An orbital shaker's motor hangs its shaft downwards. One part on that shaft must drive the belt and carry the cooling fan.
- Datum: the belt's mid-plane, z = 0, on the motor's axis.
- Shaft: 8 mm, ending at z = −3.7, with a flat 0.5 mm deep from there to z = 12.3.
- The motor gives 130 N mm at 1,400 rpm.
- Belt: section Y, 615 mm long, to a pulley of 128 mm datum diameter at 178 mm centres. That pulley must reach 300 rpm with at least 400 N mm.
- Fan: a 1.21 mm sheet-metal wheel resting at z = 10, held by two M3 × 5 screws 10 mm either side of the axis.
- The motor's mounting plate begins at z = 12.85, with a 32 mm hole round the shaft that clears the fan screws' heads, and a hatch closes the space at z = −11.5.
- It runs for days in rooms up to 50 °C.
- Make 1,000 a year.

The driven pulley's 300 rpm asks for a datum diameter of at least 300 / 1,400 × 128 = 27.4 mm, and its 400 N mm for no more than 41.6 mm. I take 28 mm, which gives 306 rpm and suits the 615 mm belt at 178 mm centres.

The groove has 32° sides, narrower than on a large pulley, because a V-belt's flanks close in when it bends tightly. Its root is 18.6 mm across and leaves 5.3 mm of metal round the 8.02 mm bore.

Above the groove the body continues as a solid collar up to z = 10. An M4 set screw passes through it at z = 6.5 and bears on the shaft's flat, where the torque makes 130 / 3.5 = 37 N. The fan's two M3 threads lie a quarter turn away from it, 4.6 mm deep for the 3.8 mm that the screws enter.

Free-cutting steel turns quickly from bar and gives these small threads more strength than aluminium.

CAD program (FreeCAD, mm):

```python
"""Motor pulley."""

from math import radians, tan
import FreeCAD as App
import Part
from FreeCAD import Vector

REAMED = 0.02
BIG_D = 128
SMALL_D = 28
V_WIDTH, V_OVER, V_UNDER, V_ANGLE = 5.3, 1.6, 4.7, {BIG_D: 36, SMALL_D: 32}  # ISO 4183 groove Y, about its datum line
MOTOR_SHAFT = 8
SMALL_LOW, SMALL_TOP, SET_SCREW_Z = -4.5, 10, 6.5
FAN_SCREWS = [(0, -10), (0, 10)]
PITCH = {3: 0.5, 4: 0.7, 5: 0.8, 6: 1, 8: 1}


def revolved(outline):
    """A solid of revolution about z, from (radius, z) corners."""
    points = [Vector(x, 0, z) for x, z in outline]
    face = Part.Face(Part.makePolygon(points + points[:1]))
    return face.revolve(Vector(0, 0, 0), Vector(0, 0, 1), 360)


def drill_depth(d, thread):
    return thread + 3 * PITCH[d]


def tapped(d, thread):
    """A blind tapped hole, down from z = 0."""
    r, depth = (d - PITCH[d]) / 2, drill_depth(d, thread)
    return revolved([(0, 0), (d / 2, 0), (d / 2, -thread), (r, -thread), (r, -depth), (0, -depth - 0.6 * r)])


def vee(datum_d, over=V_OVER, under=V_UNDER):
    """The four corners of a V-groove about z = 0, from the lower lip to the upper."""
    slope, r = tan(radians(V_ANGLE[datum_d] / 2)), datum_d / 2
    lip, root = V_WIDTH / 2 + over * slope, V_WIDTH / 2 - under * slope
    return [(r + over, -lip), (r - under, -root), (r - under, root), (r + over, lip)]


FAN_THREAD = 4.6

r = SMALL_D / 2 + V_OVER
pulley = revolved([(0, SMALL_LOW), (r, SMALL_LOW), *vee(SMALL_D), (r, SMALL_TOP), (0, SMALL_TOP)])
pulley = pulley.cut(Part.makeCylinder((MOTOR_SHAFT + REAMED) / 2, SMALL_TOP - SMALL_LOW + 2, Vector(0, 0, SMALL_LOW - 1)))
pulley = pulley.cut(Part.makeCylinder(2, r + 1, Vector(0, 0, SET_SCREW_Z), Vector(1, 0, 0)))
for x, y in FAN_SCREWS:
    pulley = pulley.cut(tapped(3, FAN_THREAD).translated(Vector(x, y, SMALL_TOP)))

result = pulley
Part.show(result)
```
